A glass vacuum vessel for drawing samples into twelve tubes needs a lift-off lid that seals without a latch on its ground rim, 197 x 98 mm outside with a 171 x 80 mm opening, through a 3 mm foam gasket. The tubes stand in two rows of six, centred on the rim, 29.5 mm apart in rows 36 mm apart; over each, one 1/4-28 UNF Luer fitting screws into each face, its 4.4 mm spout sealing on a flat floor 8.4 mm down round a 3 mm passage, and four 11 mm legs with 19 mm M8 studs carry the lid on the bench, clear of the glass. It bears 68 kPa (1,313 N) at 15 to 40 °C and meets water and solvents such as dichloromethane for up to ten minutes; room is 310 x 160 mm about the rim's centre, and 1,000 are needed a year.

Vacuum presses the lid onto its gasket, so the groove only has to locate it. It is 7 mm deep: the gasket takes 3 mm and a 4 mm lip remains round the glass. The lip centres the lid within 1.25 mm each way, and its 30° lead-in catches the rim from 3 mm aside.

PP stands short contact with dichloromethane, which attacks acrylic. The lid is milled from plate, as a solid moulding this thick would sink and form voids. The groove's 4 mm outer corners admit an 8 mm cutter.

The 26 mm thickness leaves 3 mm above the 23 mm leg holes and 9.2 mm between opposite port floors. Strength is ample: a strip over the opening sees 0.068 x 80²/8 = 54 N·mm per mm, or 6 x 54/26² = 0.5 MPa.

Port threads stop 7 mm down, short of the flat sealing floor. The legs stand 225 x 122 mm apart in corner ears.

The part in CadQuery (millimetres):

```python
"""Lid."""

from math import radians, tan
import cadquery as cq

LID_L, LID_W, LID_T, LID_R, LID_EDGE_R = 245, 143, 26, 5, 3
WAIST_W, WAIST_L, EAR_GAP, WAIST_R = 129, 174, 202, 15  # the long sides lie back between the corner ears
GROOVE_OUT, GROOVE_IN, GROOVE_DEPTH = (199.5, 100.5, 4), (164, 73, 5), 7  # length, width, corner radius; the outer wall locates the lid
LEAD_DEPTH, LEAD_ANGLE = 3, 30  # lead-in of the outer wall
LEG_X = 112.5
LEG_Y = 61
LEG_STUD_D, LEG_STUD_PITCH, LEG_TAP, LEG_DRILL = 8, 1.25, 21, 23  # M8
PORT_PITCH, ROW_GAP, PORT_COLUMNS = 29.5, 36, 6
PORTS = [((i - (PORT_COLUMNS - 1) / 2) * PORT_PITCH, side * ROW_GAP / 2) for side in (-1, 1) for i in range(PORT_COLUMNS)]
PORT_D = 6.35
PORT_CORE = 5.5
PORT_TAP = 7
PORT_DEPTH = 8.4
PORT_BORE = 3  # runs smooth through both shanks and the lid


def lid_outline():
    ear, waist = LID_W / 2, WAIST_W / 2
    long_side = [
        (-LID_L / 2, ear),
        (-EAR_GAP / 2, ear),
        (-WAIST_L / 2, waist),
        (WAIST_L / 2, waist),
        (EAR_GAP / 2, ear),
        (LID_L / 2, ear),
    ]
    return long_side + [(-x, -y) for x, y in long_side]


def rounded_rect(length, width, radius):
    return cq.Sketch().rect(length, width).vertices().fillet(radius)


waist_corners = cq.selectors.BoxSelector(
    (-EAR_GAP / 2 - 1, -LID_W, -1), (EAR_GAP / 2 + 1, LID_W, LID_T + 1)
)
lid = (
    cq.Workplane("XY")
    .polyline(lid_outline())
    .close()
    .extrude(LID_T)
    .edges("|Z and (<X or >X)")
    .fillet(LID_R)
    .edges("|Z")
    .edges(waist_corners)
    .fillet(WAIST_R)
    .faces(">Z")
    .edges()
    .fillet(LID_EDGE_R)
)

lead = LEAD_DEPTH * tan(radians(LEAD_ANGLE))
length, width, radius = GROOVE_OUT
lead_in = (
    cq.Workplane("XY")
    .placeSketch(rounded_rect(length + 2 * lead, width + 2 * lead, radius + lead))
    .extrude(LEAD_DEPTH, taper=LEAD_ANGLE)
)
island = cq.Workplane("XY").placeSketch(rounded_rect(*GROOVE_IN)).extrude(GROOVE_DEPTH)
groove = (
    cq.Workplane("XY")
    .placeSketch(rounded_rect(*GROOVE_OUT))
    .extrude(GROOVE_DEPTH)
    .union(lead_in)
    .cut(island)
)
lid = lid.cut(groove)

top = cq.Workplane("XY", origin=(0, 0, LID_T))
bottom = cq.Workplane("XY").workplane(invert=True)

result = (
    lid.copyWorkplane(top)
    .pushPoints(PORTS)
    .cboreHole(PORT_CORE, PORT_D, PORT_TAP, PORT_DEPTH)
    .pushPoints(PORTS)
    .hole(PORT_BORE)
    .copyWorkplane(bottom)
    .pushPoints(PORTS)
    .cboreHole(PORT_CORE, PORT_D, PORT_TAP, PORT_DEPTH)
    .rarray(2 * LEG_X, 2 * LEG_Y, 2, 2)
    .cboreHole(LEG_STUD_D - LEG_STUD_PITCH, LEG_STUD_D, LEG_TAP, LEG_DRILL)
)
```
